- Holds the outdoor-air fan of a cabinet air conditioner off the 0.8 mm steel wall behind it.
- Datum: centre of the motor's mounting face. The fan axis is horizontal.
- Motor: 76 mm flange, four M4 threads on a 58 mm circle at 45°. Its lead leaves the back 17 mm below the axis.
- Wall: four M4 rivet nuts, 60 mm to left and right. The lower pair is 116 mm below the axis, with heads 21.4 mm behind the datum. The upper pair is 115 mm above and 17.7 mm behind, with heads turned 9° downward.
- Wheel: 225 mm across, starting 26 mm in front of the datum. Fan and bracket must come off together from the front, wheel in place.
- Load: 1.8 kg centred 35 mm in front of the datum, 3 g jolts up or down, 40 turns a second.
- Damp outdoor air, -40 to 55 °C. 4,000 a year.

Stiffness decides here, not strength. A 3 g jolt gives 1.8 x 29.4 = 53 N. Acting about 55 mm from the feet, it pulls one pair of feet from the wall with only 53 x 55 / 231 = 13 N. But the fan turns at 40 Hz on a thin wall, so I use 1.5 mm sheet, which is (1.5/1.2)³ = 2 times as stiff as 1.2 mm. I estimate that the fan rocks at about 44 Hz, which is close, so a run-up test must check it.

Punched and bent galvanised sheet suits 4,000 a year and damp air. The strap is 140 mm wide, and its middle 80 mm is cut away above and below the motor flange. That leaves four legs 30 mm wide. Their lower screws lie 131 mm from the axis, 18 mm outside the wheel's rim, so a driver passes it. On the centreline only 3.5 mm would be left. The upper screws are tighter, because a driver on them slopes 9° down toward the wheel. At the rim's front edge, 67 mm in front of the datum, its middle passes 6 mm outside the rim. A 6 mm blade clears by 3 mm, but a thicker bit holder must stay in front of the wheel.

The foot holes are 5 mm for M4, because they lie across bends. A 44 mm hole behind the motor lets its lead out.

The part in FreeCAD (millimetres):

```python
"""Outer fan bracket. The origin is the centre of the motor's mounting face; Z runs along the fan axis toward the wheel, and Y is up."""

import math

import FreeCAD as App
import Part
from FreeCAD import Vector

DEPTH = 200
T = 0.8
T_BRACKET = 1.5
NUT_HEAD_T = 1
REAR = DEPTH / 2
M4_CLEAR = 4.5
M4_WIDE = 5
LEAN, KNEE_Y, KNEE_Z = 9, -19, 350
WHEEL_H = 63
OUTER_FAN_AT, OUTER_WHEEL = (-90, 258), 225
OUTER_RING_H = 20
RING_OVERLAP = 2
MOTOR_PCD = 58
FAN_FLANGE = (76, 10)
INNER_PACK = 18
OUTER_PACK = 32
OUTER_WHEEL_Z = OUTER_PACK - INNER_PACK  # on the longer motor the wheel sits further out
BRACKET_HOLE = 44
BRACKET_SEAT = 84
FOOT = 24
OUTER_FEET = (24, -208)
OUTER_BRACKET_W, OUTER_SCREWS, OUTER_LEG = 140, 120, 30  # on four legs, whose screws a driver reaches past the wheel
BOTH = (-1, 1)
X, Y, Z = Vector(1, 0, 0), Vector(0, 1, 0), Vector(0, 0, 1)


def shift(x, y, z=0):
    return App.Placement(Vector(x, y, z), App.Rotation())


def turn(axis, angle):
    return App.Placement(Vector(), App.Rotation(axis, angle))


BACK = turn(X, 180)


def facing_front(x, z, y):
    return App.Placement(Vector(x, y, z), App.Rotation(X, 90))


def facing_rear(x, z, y=REAR):
    return App.Placement(Vector(x, y, z), App.Rotation(Z, 180) * App.Rotation(X, 90))


def on_wall(x, along, warm=False):
    """A place on the partition's cold or warm face."""
    place = facing_front(x, KNEE_Z, KNEE_Y) * turn(X, -LEAN if along > 0 else 0) * shift(0, along)
    return place * shift(0, 0, -T) * turn(Y, 180) if warm else place


def raised(places, by):
    return [place * shift(0, 0, by) for place in places]


def circle_of(centre, diameter, count, start=0):
    return [centre * turn(Z, start + k * 360 / count) * shift(diameter / 2, 0) for k in range(count)]


OUTER_FAN = facing_rear(*OUTER_FAN_AT, REAR - T - OUTER_RING_H + RING_OVERLAP - WHEEL_H - OUTER_WHEEL_Z)
OUTER_MOTOR_SCREWS = circle_of(OUTER_FAN * shift(0, 0, -T_BRACKET) * BACK, MOTOR_PCD, 4, 45)
OUTER_FOOT_HOLES = [on_wall(OUTER_FAN_AT[0] + s * OUTER_SCREWS / 2, along, True) for along in OUTER_FEET for s in BOTH]
OUTER_FOOT_SEATS = raised(OUTER_FOOT_HOLES, NUT_HEAD_T)


def rounded(corners):
    """A face from its corners, each a point and a radius (0 for a sharp corner)."""
    runs = []
    for k, (p, r) in enumerate(corners):
        if r == 0:
            runs.append([p])
            continue
        a = (corners[k - 1][0] - p).normalize()
        b = (corners[(k + 1) % len(corners)][0] - p).normalize()
        half = a.getAngle(b) / 2
        reach = r / math.tan(half)
        middle = (a + b).normalize() * (r / math.sin(half) - r)
        runs.append([p + a * reach, p + middle, p + b * reach])
    edges = []
    for run, following in zip(runs, runs[1:] + runs[:1]):
        if len(run) == 3:
            edges.append(Part.Arc(*run).toShape())
        edges.append(Part.LineSegment(run[-1], following[0]).toShape())
    return Part.Face(Part.Wire(edges))


def folded(points, t):
    """The section of folded sheet: points are the corners of one face, and the metal lies to their left."""
    near = [Vector(0, y, z) for y, z in points]
    ways = [(b - a).normalize() for a, b in zip(near, near[1:])]
    lefts = [X.cross(w) for w in ways]
    far = [p + (a + b) * (t / (1 + a.dot(b))) for p, a, b in zip(near, lefts[:1] + lefts, lefts + lefts[-1:])]
    near_radii, far_radii = [0], [0]
    for before, after in zip(ways, ways[1:]):
        inner, outer = (far_radii, near_radii) if before.cross(after).x > 0 else (near_radii, far_radii)
        inner.append(t)
        outer.append(2 * t)
    near_radii.append(0)
    far_radii.append(0)
    return rounded(list(zip(near, near_radii)) + list(zip(far, far_radii))[::-1])


def pierce(piece, origin, places, d, reach=4):
    """Holes at places of the product, in the piece whose origin is given."""
    hole = Part.makeCylinder(d / 2, 2 * reach, Vector(0, 0, -reach))
    return piece.cut([hole.transformed((origin.inverse() * place).toMatrix()) for place in places])


def saddle(origin, seat, width, t, screws):
    """A strap bracket: its seat's face lies at the origin."""
    ends = [[(origin.inverse() * foot * shift(0, s * FOOT / 2)).Base for s in BOTH] for foot in screws[::2]]
    low, high = sorted([[(p.y, p.z) for p in end] for end in ends])
    section = folded([*low, (-seat / 2, -t), (seat / 2, -t), *high], t)
    bracket = section.translated(Vector(-width / 2, 0, 0)).extrude(Vector(width, 0, 0))
    return pierce(bracket, origin, screws, M4_WIDE)


def fan_bracket(origin, width, screws, feet):
    bracket = saddle(origin, BRACKET_SEAT, width, T_BRACKET, feet)
    bracket = pierce(bracket, origin, screws, M4_CLEAR)
    return pierce(bracket, origin, [origin], BRACKET_HOLE)  # the motor's lead comes through


bracket = fan_bracket(OUTER_FAN, OUTER_BRACKET_W, OUTER_MOTOR_SCREWS, OUTER_FOOT_SEATS)
gap = OUTER_BRACKET_W - 2 * OUTER_LEG
for y in (FAN_FLANGE[0] / 2, -FAN_FLANGE[0] / 2 - OUTER_WHEEL):
    bracket = bracket.cut(Part.makeBox(gap, OUTER_WHEEL, DEPTH, Vector(-gap / 2, y, -DEPTH / 2)))

result = bracket
Part.show(result)
```
